- Four of these tie the two halves of a track module together, 130 mm fore and aft and 32 mm above and below its centre.
- Measured from the module's middle plane, each side has a rail from 65 to 77 mm with a 20 mm hole, then a side plate from 77 to 89 mm with a 20 to 20.5 mm hole.
- The rails must stay 130 mm apart, and the plates must be clamped to them.
- A round head 16 mm across must stand outside each plate on this axis, over a washer 4 mm thick: it is also the module's pitch stop.
- The drive's 300 N m reaction puts up to 1,120 N across a post, because only two of the four fit their side plate closely.
- A chain runs past: stay within 18 mm of the axis.
- 192 a year.

The post is a spacer, a dowel and a nut in one. I saw it from 30 mm bright S355 bar, which keeps its outside and clears the chain, and turn only the ends.

A 19.95 mm spigot at each end goes through rail and plate, so the 1,120 N passes through the spigot and not through a screw's thread. The shoulders stand 130 mm apart and locate the rails.

Overall length is 176 mm, so each spigot stops 1 mm short of the plate's outer face. The washer then presses on the plate and not on the post. An M10 cap screw has the 16 mm head that the pitch stop needs, so each end is tapped M10, 24 mm deep. Both ends are alike, so the post fits either way round.

The part in build123d (millimetres):

```python
"""Module post. Its spigots pass through rail and side plate."""

from build123d import *

SIDES = (1, -1)
COARSE = {3: 0.5, 4: 0.7, 5: 0.8, 6: 1, 8: 1.25, 10: 1.5, 12: 1.75, 16: 2}  # pitches, ISO 261
MODULE_IN = 77
MODULE_T = 12
MODULE_OUT, RAIL_IN = MODULE_IN + MODULE_T, MODULE_IN - MODULE_T
POST_D = 30
POST_SPIGOT = 20


def facing(point, way, x_dir=None):
    """The place at a point whose z axis looks that way."""
    return Location(Plane(origin=point, z_dir=way, x_dir=x_dir))


def outline(points, mode=Mode.ADD):
    """A polygon where its corners say, whichever way round they are given."""
    area = sum(a[0] * b[1] - b[0] * a[1] for a, b in zip(points, [*points[1:], points[0]]))
    return Polygon(*(points if area > 0 else points[::-1]), align=None, mode=mode)


def tap(places, d, depth):
    """Blind threads; the core hole goes two pitches further, and ends in the drill's point."""
    core, floor = round(d - COARSE[d] + 0.01, 1) / 2, -depth - 2 * COARSE[d]
    hole = turned([(0, 0), (d / 2, 0), (d / 2, -depth), (core, -depth), (core, floor), (0, floor - 0.6 * core)])
    with Locations(*places):
        add(hole, mode=Mode.SUBTRACT)


def whole(half):
    """A turned profile from its half above z = 0."""
    return [*half, *[(r, -z) for r, z in reversed(half)]]


def turned(profile):
    """A solid of revolution about z, from its (radius, z) corners."""
    with BuildPart() as part:
        with BuildSketch(Plane.XZ):
            outline(profile)
        revolve(axis=Axis.Z)
    return part.part


def spigoted(d, spigot_d, end):
    """Half the outside of a piece that stands between the rails, from one end to its shoulder."""
    r = spigot_d / 2 - 0.025
    return [(r - 1, end), (r, end - 1), (r, RAIL_IN), (d / 2, RAIL_IN)]


POST_END, POST_THREAD = spigoted(POST_D, POST_SPIGOT, MODULE_OUT - 1), 24

end = POST_END[0][1]
with BuildPart() as post:
    add(turned(whole([(0, end), *POST_END])))
    tap([facing((0, 0, s * end), (0, 0, s)) for s in SIDES], 10, POST_THREAD)

result = post.part
```
